Meals and drinks ride in a robot's plastic-lined compartment. A loose tray catches what spills and goes to the kitchen for washing.

- It stands on four 3 mm rubber feet on the compartment's floor, which is 295 mm wide and about 440 mm deep, with 25 mm radii along the sides and back.
- It comes out through a doorway 292 mm wide at its foot, less 28 mm corner radii. The foot is a sill 8 mm above the compartment's floor, and keeps liquid in.
- It carries 10 kg, and at its rear a cup shelf of the same material, 266 mm wide and 130 mm deep over its feet. The shelf must not come loose.
- It holds a spilt half-litre drink at rest on level floor. The compartment is watertight and catches what slops over in braking or on a ramp.
- Bare hands and cloths touch every edge. Hot food, detergent.
- 50 a year.

Food, washing and bare hands point to stainless 304. One sheet 1 mm thick, laser-cut, hemmed and folded, needs no tool.

The flat floor is 272 x 380 mm, which gives the cup shelf a level seat to be welded to. The walls rise from it and end in hems folded outward. The rim is therefore round to the touch, and the hems stiffen a thin sheet that stands on four feet.

Over the hems the tray measures 282 x 390 mm. That passes the 292 mm doorway, lifted about 10 mm so that its feet clear the sill and its sides the rounded corners, and stays clear of the rounded floor edges.

The rim stands 13 mm above the floor. Half a litre spreads to 500,000/(274 x 382) = 4.8 mm, so it stays in while the robot stands level. Hard braking throws some of it over the rim into the compartment. The corners are welded shut and dressed together with the shelf, and the whole is polished free of burrs.

The model, in CadQuery:

```python
"""Spill tray. Its four lips are hemmed outward."""

import math
import cadquery as cq

TRAY = (272, 380, 10)
TRAY_T = 1
HEM = 4


def hemmed_lip(across, along):
    """The lip on the +x side: a bend, its wall and the hem folded outward."""
    t, x = TRAY_T, across / 2
    low, high = 2 * t, 2 * t + lip
    s = math.sqrt(0.5)
    return (
        cq.Workplane("XZ")
        .moveTo(x, 0)
        .threePointArc((x + 2 * t * s, low - 2 * t * s), (x + 2 * t, low))
        .lineTo(x + 2 * t, high)
        .threePointArc((x + 3 * t, high + t), (x + 4 * t, high))
        .lineTo(x + 4 * t, high - HEM)
        .lineTo(x + 5 * t, high - HEM)
        .lineTo(x + 5 * t, high)
        .threePointArc((x + 3 * t, high + 2 * t), (x + t, high))
        .lineTo(x + t, low)
        .threePointArc((x + t * s, low - t * s), (x, t))
        .close()
        .extrude(along / 2, both=True)
        .edges("|X")
        .fillet(1.5)
    )


# the four corners are welded shut with the cup shelf and dressed; they are drawn open
width, length, lip = TRAY
tray = cq.Workplane("XY").box(width, length, TRAY_T, centered=(True, True, False))
for across, along, angle in ((width, length, 0), (width, length, 180), (length, width, 90), (length, width, 270)):
    tray = tray.union(hemmed_lip(across, along).rotate((0, 0, 0), (0, 0, 1), angle))

result = tray
```
